Between matches the crew changes a combat robot's battery from below, through a bay that this cover closes. The bay measures 61.4 x 44.7 mm. From its centre, with y along the short side, M2.5 inserts for countersunk screws with 4.7 mm heads stand at (±11, 25.65) and (±7, -25.65), outside the bay's edges. The surrounding armour is 7075-T6 sheet, 1.5 mm thick, and will be cut to suit the cover, which should lie flush in it. A 60 x 30 x 26 mm pack, padded with foam, can press on the cover with 180 N in a hit. The robot walks close over a wooden floor, so nothing may hang more than 1 mm below the armour. Two covers are needed a year.

A flat cover flush with 1.5 mm armour can come from the same sheet, so it is 7075-T6, laser-cut, drilled, tumbled and painted.

The body has the bay's own size. Four ears of 4 mm radius reach out to the inserts and rest on their bosses. The screw pairs are 22 mm and 14 mm apart, so the cover can't go in end for end. It does fit inside out, and the heads would then stand 1.2 mm proud, over the 1 mm allowed: the countersinks must face out.

With the pack's load taken at mid-span, the bending moment is 180 × (51.3/4 - 30/8) = 1,630 N mm. The section, 61.4 × 1.5² / 6 = 23 mm³, then sees 71 MPa, far below this alloy's yield of about 500 MPa. No ribs or flanges are needed.

The holes are 3.1 mm, to allow for scatter of the inserts. The countersinks are no wider than the heads, which leaves a land in the thin sheet; the heads stand 0.4 mm proud, within the 1 mm allowed.

The model, in CadQuery:

```python
"""Battery hatch. The bay's centre is at (0, 46.35); z = 0 is the outer face, and z points into the robot."""

import math
import cadquery as cq


def mirrored(*places):
    return [(side * x, y) for x, y in places for side in (1, -1)]


PLATE_T = 1.5
SCREW_HEAD = 4.7
PLATE_HOLE = 3.1  # ISO 273 coarse for M2.5: every screw finds its insert
PACK_Y = 53
BAY_L = 61.4
BAY_Y0 = 24
BAY_Y1 = 68.7
HATCH_SCREWS = mirrored((11, 72), (7, 20.7))  # unlike pairs: the hatch can't go in end for end
HATCH_EAR_R = 4


def at_bay_edge(edge):
    """Whether an edge lies on one of the bay's long sides, where the outline has its kinks."""
    return min(abs(edge.Center().y - y) for y in (BAY_Y0, BAY_Y1)) < 1e-4


ears = (
    cq.Workplane("XY")
    .pushPoints([(x, y + math.copysign(HATCH_EAR_R, PACK_Y - y)) for x, y in HATCH_SCREWS])
    .slot2D(4 * HATCH_EAR_R, 2 * HATCH_EAR_R, 90)
    .extrude(PLATE_T)
)

hatch = (
    cq.Workplane("XY")
    .center(0, (BAY_Y0 + BAY_Y1) / 2)
    .rect(BAY_L, BAY_Y1 - BAY_Y0)
    .extrude(PLATE_T)
    .union(ears)
    .edges("|Z")
    .filter(at_bay_edge)
    .fillet(1.5)
)

# The screws go in from the outer face
result = (
    hatch.copyWorkplane(cq.Workplane("back"))
    .pushPoints(HATCH_SCREWS)
    .cskHole(PLATE_HOLE, SCREW_HEAD, 90)
)
```
